The backstay of a one-metre model sailboat pulls on an eye at the stern, where the deck is only 1.5 mm thick. A beam under the deck must take that pull and give deck and transom something to be bonded to.

Datum: the deck's aft edge, on its underside.

- The eye stands on the centreline, 5 mm forward of the datum. Its M2 shank reaches 10 mm below the deck's top, and needs a 0.3 mm washer and a 1.6 mm nut.
- Pull: 40 N upward, hand-set tension included.
- The transom slopes down and aft from the datum at 21.5° to the deck. A frame on its inside starts 18 mm down the slope.
- The hull's inside is 91.7 mm from the centreline at the datum, and widens forward at 10°. Its sides lean in: 6 mm further down it is 91.3 mm.
- Rails along the deck's edges begin 12 mm forward.
- Damp air; one piece a year.

The eye's shank sets the depth: 10 − 1.5 − 0.3 − 1.6 leaves 6.6 mm, so the beam is 6 mm deep. It is 20 mm wide, half forward of the deck's edge and half aft of it under the transom. The aft half of its top is bevelled at 21.5°, so both deck and transom get a flat face to bond to.

Pine suits a straight strip whose bending stress runs along its grain, and it needs only a saw, a file and a drill. If only the ends carried it, 40 N in the middle of 182 mm would give 40 × 182 / 4 = 1,820 N mm. At the 2.2 mm hole the section modulus is about 69 mm³, so the stress is 26 MPa, roughly a third of what clear pine stands. The bonded deck lowers that further.

The ends are mitred at 10° to follow the hull, with 0.5 mm of room at the deck. The hull's sides lean in, which leaves only 0.1 mm at the beam's underside, too little for a printed hull: before the beam is bonded, file each end back by 0.4 mm at the bottom, running out to nothing at the top. Varnish in the hole and on all faces but the two that are bonded slows the damp; those two stay bare for the glue.

The model, in FreeCAD:

```python
"""Stern beam."""

import math
import FreeCAD as App
import Part
from FreeCAD import Vector

HALF_BEAM, BEAM_X = 121, 425  # inside the skin
SHEER_R_AFT, SHEER_R_FORE, ENTRY = 1950, 1100, 15.5  # the deck edge: two arcs, then straight to the stem
TRANSOM_X, TRANSOM_SLOPE = 88, 21.5
RAIL_GAP = 0.5
STERN_BEAM_W, STERN_BEAM_H = 20, 6
DECK_EYES = ((93, 0), (788, 0), (865, 0))
M2_HOLE = 2.2
sin, cos, tan = (lambda a, f=f: f(math.radians(a)) for f in (math.sin, math.cos, math.tan))


def half_beam(x):
    run = SHEER_R_FORE * sin(ENTRY)
    radius, along = (SHEER_R_AFT, BEAM_X - x) if x < BEAM_X else (SHEER_R_FORE, min(x - BEAM_X, run))
    return HALF_BEAM - radius + math.sqrt(radius ** 2 - along ** 2) - max(x - BEAM_X - run, 0) * tan(ENTRY)


def prism(points, direction):
    return Part.Face(Part.makePolygon(points + points[:1])).extrude(direction)


STERN_BEAM_SECTION = [(0, 0), (0, STERN_BEAM_W / 2), (-STERN_BEAM_H, STERN_BEAM_W / 2), (-STERN_BEAM_H, -STERN_BEAM_W / 2),
                      (-STERN_BEAM_W / 2 * tan(TRANSOM_SLOPE), -STERN_BEAM_W / 2)]  # (z, x), bevelled for the transom
STERN_BEAM_HALF, STERN_BEAM_MITRE = round(half_beam(TRANSOM_X) - RAIL_GAP, 1), 10

beam = prism([Vector(x, -HALF_BEAM, z) for z, x in STERN_BEAM_SECTION], Vector(0, 2 * HALF_BEAM, 0))

ends = [(x, STERN_BEAM_HALF + x * tan(STERN_BEAM_MITRE)) for x in (-20, 20)]
plan = [(x, -y) for x, y in ends] + ends[::-1]
beam = beam.common(prism([Vector(x, y, -20) for x, y in plan], Vector(0, 0, 40)))

hole = Part.makeCylinder(M2_HOLE / 2, STERN_BEAM_H + 2, Vector(DECK_EYES[0][0] - TRANSOM_X, 0, -STERN_BEAM_H - 1))
beam = beam.cut(hole)

result = beam
Part.show(result)
```
